Two hinges carry the steel lid of a centrifuge, and this is the moving half, fixed to the lid plate; with the lid shut, a gas spring pushes up with 350 N near each hinge. From the middle of the 9.7 mm hinge pin, the plate's upper face is 5 mm higher, its edge 9.5 mm forward in a notch 74 mm wide (beside the notch it runs on to 1.5 mm behind the pin) and a cross beam 43 mm forward; the fixed half has two 15.5 mm barrels with a 29 mm gap between them, the pin's ends stand 33.2 mm to either side, and beyond them, out to 45 mm, are stop shoulders 9 mm below the pin and 5 to 8 mm behind it. The springs stop the lid at 70°, the hinge must stop it at 73° should it go further, and 6,000 are needed a year.

The leaf has to turn on the pin, spread its load into the plate and act as a stop. One piece of 3 mm S355 does all three: it is laser cut, its middle tongue is curled round the pin, and it is welded to the plate.

The tongue is 28 mm wide, which leaves 0.5 mm a side between the barrels. It is most stressed at the plate's edge, 9.5 mm from the pin. If it takes a spring's full force, bending is 350 × 9.5 / (28 × 3² / 6) = 79 MPa, well below yield. What a burst rotor would do to it has to be tested.

On the plate the leaf widens to 90 mm and runs 32 mm forward, which gives length for the weld. It ends 1 mm short of the beam.

Two tails, 11 mm wide, pass outside the pin's ends with 0.8 mm to spare. They reach 11 mm behind the pin and land on the shoulders at 73°.

CAD program (build123d, mm):

```python
"""Lid leaf, drawn from the middle of the pin with the lid shut: x along the pin, y up, z to the rear."""

from build123d import *

REAR = 295
WALL_T = 2.5
LEAF_T = 3
KNUCKLE_D = 10
HINGE_W = 60
KNUCKLE_W = 28
HINGE_Y = REAR - WALL_T - LEAF_T - KNUCKLE_D / 2
LEAF_W = 90
STOP_L = 11
BEAM_Y = 229
BEAM_W = 25
CUT = Mode.SUBTRACT


def block(x0, x1, y0, y1, z0, z1, mode=Mode.ADD):
    with Locations((x0, y0, z0)):
        Box(x1 - x0, y1 - y0, z1 - z0, align=Align.MIN, mode=mode)


def curled_leaf(width, length):
    """A strip that runs back along z above the pin and curls three quarters round it."""
    r = KNUCKLE_D / 2
    with BuildPart() as leaf:
        with BuildSketch(Plane.YZ):
            Circle(r + LEAF_T)
            Circle(r, mode=CUT)
            Rectangle(20, 20, align=(Align.MIN, Align.MAX), mode=CUT)
            with Locations((r, 0)):
                Rectangle(LEAF_T, length, align=(Align.MIN, Align.MAX))
        extrude(amount=width / 2, both=True)
    return leaf.part


r, length = KNUCKLE_D / 2, HINGE_Y - BEAM_Y - BEAM_W / 2 - 1
with BuildPart() as leaf:
    block(-LEAF_W / 2, LEAF_W / 2, r, r + LEAF_T, -length, STOP_L)
    block(-HINGE_W / 2 - 4, HINGE_W / 2 + 4, r, r + LEAF_T, -10, STOP_L, CUT)
    add(curled_leaf(KNUCKLE_W, length))

result = leaf.part
```
